The rear wheels of our mower hang on two steel arms, one at each side, which swing about the drive shaft to set the cutting height. The arms are 4 mm thick, with 361 mm between their inner faces. A 1.5 mm height lever lies against the outside of the left arm, and only this lever is latched. We need the part that joins both arms and the lever so that they turn as one, 42 mm from the shaft's axis.

With a full bag and the handle pressed, each rear wheel carries 282 N, 42 mm from the shaft. The right wheel may sag no more than 1 mm against the left. The part passes curved slots, 15 mm wide, in two fixed 3 mm brackets, which stand 0.5 mm inside the arms; a slot's end stops it just past the lowest cut. The slots are open toward the ground, so that the arms and the part can go up into them already joined. Arms and lever can be pierced to suit. It works in wet grass. 100,000 a year.

Only the left side is latched, so the right wheel's load, 282 N × 42 mm = 11.8 N m, has to cross the mower as twist. That sets the diameter. A 12.7 mm round bar, 365 mm between the arms' middles, twists 0.021 rad, which lets the wheel sag 0.9 mm. A 10 mm bar would let it sag 2.3 mm. The shear stress is only 29 MPa, so mild steel S235 is enough, and it welds well.

In the 15 mm slots the bar has just over 1 mm of room on each side.

It is sawn from bright bar to 375 mm. That is 3 mm beyond each arm, so on the left it passes through the lever's 1.5 mm as well, and on the right there is an end to weld round. The left arm has the lever against its outside and a bracket 0.5 mm from its inside, so its weld fills a chamfer, 2.6 mm deep, round the hole in the arm's inner face, and is kept flush. The bar needs no other feature. Zinc plating follows after welding, together with the arms.

The part in CadQuery (millimetres):

```python
"""Tie rod."""

import cadquery as cq

DECK_Y = 177
PLATE = 3
AXLE = 12.7
ARM = 4
ARM_Y = DECK_Y + PLATE + 0.5
ARM_FACE = ARM_Y + ARM


def make_rod(d, length):
    return cq.Workplane("XY").circle(d / 2).extrude(length / 2, both=True)


result = make_rod(AXLE, 2 * ARM_FACE + 6)
```
